Four ejector pins stand on a flat ejector plate of 200 x 280 mm and push a casting out of a hot die. Your part lies on that plate and draws the pins back down.

From the plate's centre the pins stand at x = ±12, y = ±95 mm. Each has a 12 mm shank and a head of 18 mm by 7 mm. The die that guides them grows when hot and moves them by up to 0.5 mm. The plate is held from below by four M10 screws at x = ±75, y = ±115 mm, which reach 16 mm above its face. At the centre a screw head of 24 mm diameter stands 16 mm high. If the pins stick, the cylinder pulls with 25 kN. Ten a year.

The pins must be held endways but free sideways. Each passes through a 14 mm hole with a 21 mm recess for its head, so it can float 1 mm in every direction, twice what the die's growth asks. The recess is 7.1 mm deep, which leaves the head 0.1 mm of end play.

Neighbouring recesses are 24 mm apart, so 3 mm of metal stays between them. A head bears on π/4 x (18² - 14²) = 100 mm². With 25 kN shared by four pins that is 63 MPa, easy for C45. A pin that sticks alone takes all 25 kN: 250 MPa, still under the 305 MPa at which normalised C45 yields.

A ground plate of 200 x 280 x 20 mm matches the one below. Its thickness sinks the 16 mm screw head in a 25 mm centre hole and gives the M10 screws a full thread. Only drilling, recessing and tapping are left for the mill.

The part in CadQuery (millimetres):

```python
"""Pin retainer."""

import cadquery as cq

EJECTOR = (200, 280, 20)
EJECTOR_PIN_D, EJECTOR_PIN_HEAD, EJECTOR_PINS, EJECTOR_BOLTS = 12, (18, 7), (12, 95), (75, 115)  # shank, head, and x and y of the pins and of the M10 screws from the plate's centre
RETAINER_BORE = 25


def corners(x, y):
    return [(i * x, j * y) for i in (-1, 1) for j in (-1, 1)]


RETAINER_HOLE = (EJECTOR_PIN_D + 2, EJECTOR_PIN_HEAD[0] + 3, EJECTOR_PIN_HEAD[1] + 0.1)  # the pins float in it as the die grows


def make_pin_retainer():
    bore, head, high = RETAINER_HOLE
    return (
        cq.Workplane("XY")
        .box(*EJECTOR, centered=(True, True, False))
        .faces("<Z")
        .workplane()
        .hole(RETAINER_BORE)  # room for the rod's screw
        .pushPoints(corners(*EJECTOR_PINS))
        .cboreHole(bore, head, high)
        .pushPoints(corners(*EJECTOR_BOLTS))
        .hole(10)
    )


result = make_pin_retainer()
```
